Two chain idlers sit side by side on one M16 screw that stands out from a steel lug, and this part keeps the distance, once between the idlers and once between the inner idler and the lug. The chains run 40 mm apart. Each idler's fixed inner ring is 18.3 mm wide and 26.2 mm in outside diameter, and the part that turns begins 0.1 mm outside it. The screw clamps the stack with 30 kN, and chain pull adds up to 90 N·m of bending at the lug. With two in each machine, 120 are needed a year.

The length follows from the chains: 40 − 18.3 = 21.7 mm. Using the same length at the lug makes both spacers one part.

The outside is 26 mm. It bears on almost the full width of the fixed ring and stays off the part that turns. The bore is 16.5 mm, an easy fit on the M16 screw.

The chamfers of 0.5 mm leave an end face from 17.5 to 25 mm in diameter, 250 mm² in area. Clamping presses it with 120 MPa, and bending adds or takes away 77 MPa. The far edge therefore stays closed, and the near edge reaches 197 MPa. Mild steel bears that, but the screw must be tightened to its set torque and no further.

Turning and boring give square ends, which keep the idlers in line with their chains.

CAD program (OpenSCAD, mm):

```openscad
// Idler spacer.

$fn = 96;

LEAD = 0.5; // lead-in chamfer
CHAIN_Y = 20;
CHAIN_IDLER_W = 18.3;
IDLER_SPACER_L = 2 * CHAIN_Y - CHAIN_IDLER_W;

module idler_spacer() {
    bore = 8.25;
    r = 13;
    length = IDLER_SPACER_L;

    rotate_extrude()
        polygon([
            [bore + LEAD, 0],
            [r - LEAD, 0],
            [r, LEAD],
            [r, length - LEAD],
            [r - LEAD, length],
            [bore + LEAD, length],
            [bore, length - LEAD],
            [bore, LEAD]
        ]);
}

idler_spacer();
```
